Link between a ball nut and a vertical guide block. Datum: centre of the block's face, x right, y away from the base plate, z up. The base is at y -16. Block: M3 on 25 x 25.

Screw axis at x -50, y 6. The nut's body is 16 mm; its flange, on top at z 22, is 29 mm deep, cut to 20 wide, with M3 on 11.5 x 20. An air cylinder 16 mm deep, axis x 0, y 18, takes M3 at x ±8.5, z 0. A spring post takes M3 at x 23, z 4. A cable mast goes on the right at x 28, M3 at y 5, z ±14; a sensor flag on the left at x -70, M3 at y 6, z 6 and 16.

Bumpers meet it from above at x -32 and from below at x -34. The lower one's block reaches to x -20 and must pass beside the slider. Thrust peaks at 450 N. 60 a year.

The screw runs 50 mm beside the guide, so a 450 N thrust twists the link by 22.5 N m. I mill it in one piece from 6061: a 10 mm plate on the guide block and a thick wing round the nut. The 10 mm brings the cylinder's axis to y 18.

The wing is 35 mm deep, 3 mm more than the nut's flange on each side, and stays 4.5 mm off the base. It is only 22 mm high, from z 0 up. Below it the lower stop block finds its room, and the plate's edge at x -18 passes it with 2 mm to spare. The wing's upper and lower faces take the bumpers. A 6.5 mm radius fills the corner between wing and plate.

The nut's bore is 16.4 mm. With that play the nut centres itself on the screw before its four screws are tightened, and the guide is not forced sideways.

CAD program (build123d, mm):

```python
"""Upper slider."""

import math
from build123d import *

UP = (0, 0, 1)
RIGHT = (1, 0, 0)
LEFT = (-1, 0, 0)
BACK = (0, 1, 0)
STANDS, HANGS = (Align.CENTER, Align.CENTER, Align.MIN), (Align.CENTER, Align.CENTER, Align.MAX)


def row(first, pitch, count):
    return [first + pitch * k for k in range(count)]


def spread(pitch, count):
    return row(-pitch * (count - 1) / 2, pitch, count)


def four(across, along):
    return [(u, v) for u in spread(across, 2) for v in spread(along, 2)]


PITCH = {2.5: 0.45, 3: 0.5, 4: 0.7, 5: 0.8, 6: 1, 8: 1.25, 10: 1.5, 16: 2}
CLEAR = {2.5: 2.9, 3: 3.4, 4: 4.5, 5: 5.5, 6: 6.6, 8: 9}
COUNTERBORE = {2.5: 5, 3: 6, 4: 7.5, 5: 9.5}
LEAD_IN = 0.5
FLAG_HOLE = 16
FLAG_PITCH = 10
FLAG_GAP = 6
MINI_GUIDE_H = 16
MINI_BLOCK_HOLES = four(25, 25)
TOOL_X = 30
SCREW_X = -20
SCREW_Y = 22
UPPER_Z, LOWER_Z = 201, 131  # heights of this slider's middle and of the lower slider's, on the same rail; a spring hangs between the two
SLIDER_HALF, SLIDER_T, SLIDER_LEFT, SLIDER_RIGHT, WING_END, WING_ROOT, WING_W = 22, 10, -18, 28, -70, -25, 35
SLIDER_R = 6.5
Z_FLAG_SCREWS = [(FLAG_GAP + FLAG_HOLE - MINI_GUIDE_H, SLIDER_HALF / 2 + z) for z in spread(FLAG_PITCH, 2)]
NUT_ON = (SCREW_X - TOOL_X, SCREW_Y - MINI_GUIDE_H)
NUT_D = 16
NUT_HOLES = four(11.5, 20)
ALIGNING_PLAY = 0.4  # the ball nut centres on its screw before its four fixing screws are tightened
CYLINDER_PITCH = 17
SPRING_L = 74
SPRING_POST_D = 4
SPRING_REACH = 6
SPRING_POST_Z = (SPRING_L + SPRING_POST_D - UPPER_Z + LOWER_Z) / 2  # over the upper slider's middle, and under the lower one's
LOWER_W = 34
SPRING_ON = (LOWER_W / 2 + SPRING_REACH, SLIDER_T + SPRING_REACH)
MAST_SCREWS = [(SLIDER_T / 2, z) for z in spread(28, 2)]


def facing(at, way, along=None):
    """A place whose z axis points that way."""
    return Plane(at, x_dir=along, z_dir=way).location


def brick(x0, x1, y0, y1, z0, z1, mode=Mode.ADD):
    with Locations((x0, y0, z0)):
        Box(x1 - x0, y1 - y0, z1 - z0, align=Align.MIN, mode=mode)


def drill(way, points, d, depth):
    """Holes into a face that looks that way."""
    with Locations(*[facing(p, way) for p in points]):
        Cylinder(d / 2, depth, align=HANGS, mode=Mode.SUBTRACT)


def bore(way, points, d, depth):
    """Round bores with a lead-in."""
    drill(way, points, d, depth)
    with Locations(*[facing(p, way) for p in points]):
        Cone(d / 2, d / 2 + LEAD_IN, LEAD_IN, align=HANGS, mode=Mode.SUBTRACT)


def drill_blind(way, points, d, depth):
    drill(way, points, d, depth)
    with Locations(*[facing(Vector(p) - Vector(way) * depth, -Vector(way)) for p in points]):
        Cone(d / 2, 0, d / 2 / math.tan(math.radians(59)), align=STANDS, mode=Mode.SUBTRACT)


def tap(way, points, size, depth):
    """Blind threads, drilled three pitches deeper."""
    drill_blind(way, points, size - PITCH[size], depth + 3 * PITCH[size])
    drill(way, points, size, depth)


def sunk(size):
    """Depth of the counterbore for a cap screw."""
    return size + 0.5


def counterbore(way, points, size, through, depth=None):
    drill(way, points, CLEAR[size], through)
    drill(way, points, COUNTERBORE[size], depth or sunk(size))


def at_x(x, points):
    return [(x, y, z) for y, z in points]


def at_y(y, points):
    return [(x, y, z) for x, z in points]


def at_z(z, points):
    return [(x, y, z) for x, y in points]


def about(centre, points):
    return [(centre[0] + u, centre[1] + v) for u, v in points]


def pair_u(centre, pitch):
    return [(centre[0] + u, centre[1]) for u in spread(pitch, 2)]


half, near, far = SLIDER_HALF, NUT_ON[1] - WING_W / 2, NUT_ON[1] + WING_W / 2
with BuildPart() as slider:
    with BuildSketch(Plane.XZ.offset(-near)) as front:
        Polygon((WING_END, 0), (SLIDER_LEFT, 0), (SLIDER_LEFT, -half), (SLIDER_RIGHT, -half), (SLIDER_RIGHT, half), (WING_END, half), align=None)
        fillet(front.vertices().sort_by_distance((SLIDER_LEFT, 0, 0))[0], SLIDER_R)
    extrude(amount=-WING_W)
    brick(WING_ROOT, SLIDER_RIGHT, near, 0, -half, half, Mode.SUBTRACT)
    brick(WING_ROOT, SLIDER_RIGHT, SLIDER_T, far, -half, half, Mode.SUBTRACT)
    counterbore(BACK, at_y(SLIDER_T, MINI_BLOCK_HOLES), 3, SLIDER_T)
    drill(BACK, at_y(SLIDER_T, pair_u((0, 0), CYLINDER_PITCH) + [(SPRING_ON[0], SPRING_POST_Z)]), 3, SLIDER_T)
    bore(UP, [(*NUT_ON, half)], NUT_D + ALIGNING_PLAY, half)
    drill(UP, at_z(half, about(NUT_ON, NUT_HOLES)), CLEAR[3], half)
    tap(LEFT, at_x(WING_END, Z_FLAG_SCREWS), 3, 8)
    tap(RIGHT, at_x(SLIDER_RIGHT, MAST_SCREWS), 3, 8)

result = slider.part
```
